- Carries a 160 g action camera on the nose of a drone, and keeps motor vibration out of its picture.
- It sits on a flat 2 mm plate. Four M3 screws from above: two at x = ±13.5, and two 47.7 mm further back at x = ±12 (datum: midway between the front pair).
- A flight camera looks up through a notch in that plate, about 14 mm wide, from the front edge to 6.7 mm behind the datum. Keep it open.
- A 2 mm battery pad lies on the same plate. Its rounded nose comes forward between the rear screws, to 46.9 mm behind the datum, and is about 18 mm wide at 53 mm; behind that the pad widens past the screws. Keep clear of it.
- The camera's base has two 3 mm fingers on an M5 thumb screw; an ordinary M5 nut, 8 mm across flats, must hold itself.
- Expect a 50 N knock from the front at the pivot, and 12 N downward in a pull-out.
- 500 a year. The shop routs sheet and moulds plastics, and prints only rigid ones.

Damping and a 50 N knock both favour a part that gives, so this is moulded TPU on a 2 mm base with the plate's notch repeated at its front and a recess at its rear for the battery pad's nose.

Three fingers rise from the base, with 3.2 mm slots between them for the camera's 3 mm ones. The pivot is 14.5 mm up, so a knock makes 50 × 14.5 = 725 N mm, or about 15 N on one pair of screws. The fingers are long at the foot and slope back from the crown, which puts material where a blow from the front bends them. How far they give is to be tested.

The right finger is 5.3 mm thick, to hold a hexagon pocket 3 mm deep. At 7.8 mm across flats it grips the 8 mm nut.

A pocket from below thins the heavy root for moulding. One slide forms the bore and the nut's pocket.

CAD program (CadQuery, mm):

```python
"""Action camera mount. The nose points to -y, and z = 0 is the top of the plate; the brief's datum is at y = -77.7."""

import math

import cadquery as cq

M3_CLEAR = 3.2
M5_CLEAR = 5.3
GRIP = 0.2  # a TPU seat is this much smaller than what it holds
NOSE_POST = (13.5, -77.7)
BROW_POST = (12, -30)
MOUNT_T = 2
MOUNT_BASE = [(6.6, -70.4, 7), (8.2, -82.6, 3), (17.3, -82.6, 3.5), (17.3, -48.5, 3), (15.9, -45.5, 3), (15.9, -27, 2.5), (9.2, -27, 2.5), (7.7, -36.3, 2.5)]
FINGER_T, FINGER_SLOT, FINGER_LEFT, FINGER_RIGHT = 3, 3.2, -9, 10
FINGER_R, FINGER_Y, FINGER_Z = 7.5, -62, 14.5  # crown's radius; the pivot's y, and its height over the plate
FINGER_FRONT, FINGER_REAR = -70.1, -36.5
FINGER_BACK_SLOPE, FINGER_FRONT_SLOPE = 42, 87
SLOT_FLOOR = [(-72, 6.5, 0), (-64.5, 3.4, 8), (-52.5, 3.4, 6), (-47.5, 6, 2), (-38, 6, 0)]
M5_NUT_AF, M5_NUT_DEPTH = 8, 3  # the pocket grips an ISO 4032 nut
RAMP_CORE_Y, RAMP_CORE = -44.5, (13, 6, 3)  # cores out the fingers' root from below


def prism(plane, corners, length):
    """A prism that stands on the plane, through (x, y, radius) corners."""
    body = cq.Workplane(plane).polyline([c[:2] for c in corners]).close().extrude(length)
    for x, y, r in corners:
        if r:
            middle = plane.toWorldCoords((x, y, length / 2)).toTuple()
            body = body.edges(cq.selectors.NearestToPointSelector(middle)).fillet(r)
    return body


def left(corners):
    return [(-x, y, r) for x, y, r in corners[::-1]]


def whole(half):
    """The corners of a symmetric outline, from its right half."""
    return half + left([c for c in half if c[0]])


def pairs(*places):
    return [(side * x, y) for x, y in places for side in (1, -1)]


def polar(radius, angle):
    a = math.radians(angle)
    return (radius * math.cos(a), radius * math.sin(a))


def crown(slope):
    """The crown's point at this angle from its top, positive to the front."""
    y, z = polar(FINGER_R, 90 + slope)
    return (FINGER_Y + y, FINGER_Z + z)


part = prism(cq.Plane.named("XY"), whole(MOUNT_BASE), MOUNT_T)

fingers = (
    cq.Workplane("YZ", origin=(FINGER_LEFT, 0, 0))
    .moveTo(*crown(-FINGER_BACK_SLOPE))
    .threePointArc(crown((FINGER_FRONT_SLOPE - FINGER_BACK_SLOPE) / 2), crown(FINGER_FRONT_SLOPE))
    .lineTo(FINGER_FRONT, MOUNT_T)
    .lineTo(FINGER_REAR, MOUNT_T)
    .close()
    .extrude(FINGER_RIGHT - FINGER_LEFT)
)
part = part.union(fingers)

top = FINGER_Z + FINGER_R + 1
slot = SLOT_FLOOR + [(SLOT_FLOOR[-1][0], top, 0), (SLOT_FLOOR[0][0], top, 0)]
for side in (1, -1):
    x = side * (FINGER_T + FINGER_SLOT) / 2 - FINGER_SLOT / 2
    part = part.cut(prism(cq.Plane.named("YZ", (x, 0, 0)), slot, FINGER_SLOT))

pivot = cq.Workplane("YZ", origin=(FINGER_RIGHT, FINGER_Y, FINGER_Z))
nut_r = (M5_NUT_AF - GRIP) / 2 / math.cos(math.radians(30))  # to a corner
nut = pivot.polyline([polar(nut_r, 30 + 60 * i) for i in range(6)]).close().extrude(-M5_NUT_DEPTH)
part = (
    part.cut(nut)
    .copyWorkplane(pivot)
    .hole(M5_CLEAR)
    .copyWorkplane(cq.Workplane("XY", origin=(0, 0, MOUNT_T)))
    .pushPoints(pairs(NOSE_POST, BROW_POST))
    .hole(M3_CLEAR)
)

core = cq.Workplane("XY", origin=(0, RAMP_CORE_Y, 0)).box(*RAMP_CORE, centered=(True, True, False))
result = part.cut(core)
```
